In a robot arm's joint, two power leads of up to 4.2 mm and a 1.5 mm signal lead lie in a loose coil in front of the output flange, and slide as the joint turns up to 175° each way. They need a smooth, level floor. The flange's own floor is flat but carries twelve M4 cap screws on a 57 mm circle, with heads 7 mm across and 4 mm high, which must stay within reach of a key. In the middle the leads come out of a tube 20 mm outside and 18 mm inside, flush with the floor. Around the edge, the tips of eight radial screws stand on an 82 mm circle. The coil needs all the depth it can get. The joint is closed against dust and rain, and 120 pieces are needed a year.

The leads would catch on twelve screw heads, so a ring fills the space between them. I print it from PA12 powder, which is tough and slides well, and tumble it, because a raw printed face would rub the insulation.

- **Thickness 4.5 mm:** it stands 0.5 mm over the heads, so the leads slide on the ring and not on the heads, and the coil loses little depth.
- **Twelve holes of 7.8 mm:** 0.4 mm clear round each head, open for the key, with chamfered rims.
- **Outside 80.8 mm:** 0.6 mm inside the tips of the radial screws.
- **Inside 21.2 mm:** 0.6 mm clear of the tube, with a 2 mm radius on the upper edge where the leads bend out of the tube.
- **Hold:** a bed of neutral silicone keeps it on the flange, so it needs no screws of its own.

CAD program (CadQuery, mm):

```python
"""Large chafe ring. Fills the output flange between its screw heads, so that the bus's coil slides on a level face; it clears the tips of the coupling's screws."""

import math
import cadquery as cq

EDGE = 0.5
CHAFE_PROUD, CHAFE_PLAY, CHAFE_GAP, CHAFE_MOUTH_R = 0.5, 0.4, 0.6, 2  # the ring on which the leads slide stands over the flange's screw heads

branch_d = 116
screw, radial_l = 4, 16
out_pcd = 57
tube_bearing = (20, 27, 4)
rebate_d = branch_d - 2
CAP_HEAD = {3: (5.5, 2.5), 4: (7, 3), 5: (8.5, 4), 6: (10, 5), 6.35: (9.5, 4.8), 8: (13, 6), 10: (16, 8)}  # head, key

t, hole = screw + CHAFE_PROUD, CAP_HEAD[screw][0] + 2 * CHAFE_PLAY
outer = rebate_d - 2 * (radial_l + CHAFE_GAP)
inner = tube_bearing[0] + 2 * CHAFE_GAP

ring = (
    cq.Workplane("XY")
    .circle(outer / 2)
    .circle(inner / 2)
    .extrude(t)
    .faces(">Z")
    .edges(cq.selectors.RadiusNthSelector(0))
    .fillet(CHAFE_MOUTH_R)
)
ring = ring.cut(
    cq.Workplane("XY")
    .polarArray(out_pcd / 2, 0, 360, 12)
    .circle(hole / 2)
    .extrude(t)
)
ring = (
    ring.edges("%CIRCLE")
    .filter(lambda edge: math.isclose(edge.radius(), hole / 2))
    .chamfer(EDGE)
)

result = ring
```
